Guide a lifting plate on a vertical 20 mm rod. The plate carries a frame that drops over cartons in a packing machine, with a 200 mm stroke every 12 s. Four are needed per machine, 160 a year.

Datum: the rod's axis, at the plate's upper face.
- The plate has four holes for M6 screws from below, at ±19 mm both ways, and clears the rod.
- Two sintered bronze bushes run on the rod, each 25 mm outside diameter and 25 mm long.
- A wall stands 51 mm from the axis. On another side a 28 mm lifting rod stands 80 mm away.
- With the frame down, the rod is free for 720 mm above the plate.
- If the frame lands on a carton, the plate tries to tip this part with 130 N m.
- Damp air, some glass dust.

Tipping decides the length. Bushes at the ends of a 110 mm block have their middles 85 mm apart, so 130 N m loads each with 130 / 0.085 = 1.5 kN. On 20 × 25 mm of bush that is 3 MPa, which is modest for sintered bronze. At the top of the stroke the block reaches 310 mm above the lowered plate, well inside the free 720 mm.

It is sawn from 55 mm square aluminium bar, which keeps the moving plate light, and anodised against the damp. The bore is reamed straight through to 25 mm, so both bushes line up.

The 55 mm width leaves 5.5 mm of metal outside the screws at ±19 mm, and over 23 mm of air to the wall. When the frame lands on a carton, two screws pull with 130 / 0.038 / 2 = 1.7 kN each, so the M6 threads are 15 mm deep.

The model, in CadQuery:

```python
"""Slide block."""

import cadquery as cq

PITCH = {6: 1}
BUSH = (25, 25)
SLIDER, SLIDER_BOLTS = (55, 55, 110), 19

result = (
    cq.Workplane("XY")
    .box(*SLIDER, centered=(True, True, False))
    .faces("<Z")
    .workplane(origin=(0, 0, 0))
    .hole(BUSH[0])
    # Blind threads, with the tap drill three pitches deeper.
    .faces("<Z")
    .workplane(origin=(0, 0, 0))
    .rarray(2 * SLIDER_BOLTS, 2 * SLIDER_BOLTS, 2, 2)
    .hole(6, 15)
    .faces("<Z")
    .workplane(origin=(0, 0, 0))
    .rarray(2 * SLIDER_BOLTS, 2 * SLIDER_BOLTS, 2, 2)
    .hole(6 - PITCH[6], 15 + 3 * PITCH[6])
)
```
